The shaft of a drone's motor holds the rotor down in its bearings and centres the propeller hub. Take the top face of the rotor's bell as zero and measure downward.

The stack on the shaft is: bell, 0 to 5.5, with a bore of 11.97 mm; spacer, to 9.5; bearing 6901 (12 mm bore), to 15.5; spacer, to 31; second 6901, to 37. All of it must be clamped together, and the only access from below is a 21 mm hole. Above zero, the propeller hub has a pocket 15 mm across and 3.3 mm deep that must be centred.

Lift pulls the bell upward with 147 N at most. Torque goes from bell to hub through their own screws, not through the shaft. Speed is 4,000 rpm, in damp air with spray mist. Quantity: 1,600 a year.

The shaft works as a bolt: the bell pulls up on its head, and the lower end must hold the stack.

The body is 12 mm, a press fit in the bell and the size of the bearings' bores. The head is 14.96 mm across and 3 mm high. It rests on the bell, and enters the hub's 15 mm pocket with 0.04 mm of play, so one piece centres both.

From below it has a blind M5 thread, tapped 12 mm deep, for a screw and a large washer that pass the 21 mm hole. The shaft ends at 36.7, 0.3 mm short of the lower bearing's face. Without that gap the washer would seat on the shaft and leave the stack loose.

Lift adds at most 147 / 14.2 = 10 MPa to the clamping stress in the M5 screw. Stainless 303 stands the damp and turns cleanly, and the piece is round throughout.

The model, in OpenSCAD:

```openscad
// Rotor shaft. z points up, and the top face of the bell, the brief's zero, lies at z = 42.

$fn = 96;
eps = 0.01;

PITCH = [[3, 0.5], [4, 0.7], [5, 0.8]];
LEAD_IN = 0.5;
POD_PILOT_Z = 4;
BEARING_BORE = 12;
BEARING_Z = [POD_PILOT_Z + 1, 26.5];
BELL_PAD_Z = 42;
SHAFT_HEAD = 15;
SHAFT_HEAD_T = 3;
SHAFT_END = BEARING_Z[0] + 0.3;
SHAFT_TAP = 12;
SHAFT_OUTSIDE = [
    [BEARING_BORE / 2 - LEAD_IN, SHAFT_END],
    [BEARING_BORE / 2, SHAFT_END + LEAD_IN],
    [BEARING_BORE / 2, BELL_PAD_Z],
    [SHAFT_HEAD / 2 - 0.02, BELL_PAD_Z],
    [SHAFT_HEAD / 2 - 0.02, BELL_PAD_Z + SHAFT_HEAD_T - LEAD_IN],
    [SHAFT_HEAD / 2 - 0.02 - LEAD_IN, BELL_PAD_Z + SHAFT_HEAD_T]
];

// Solid turned piece; the list of [radius, height] runs from the bottom up.
module about_z(outside) {
    rotate_extrude()
        polygon(concat(outside, [[0, outside[len(outside) - 1][1]], [0, outside[0][1]]]));
}

// Cutter that runs up from z = 0.
module hole(d, depth) {
    translate([0, 0, -eps])
        cylinder(d = d, h = depth + eps);
}

// Tapped to depth, and drilled three pitches further.
module blind_thread(m, depth) {
    pitch = lookup(m, PITCH);
    hole(m, depth);
    hole(m - pitch, depth + 3 * pitch);
}

difference() {
    about_z(SHAFT_OUTSIDE);
    translate([0, 0, SHAFT_END])
        blind_thread(5, SHAFT_TAP);
}
```
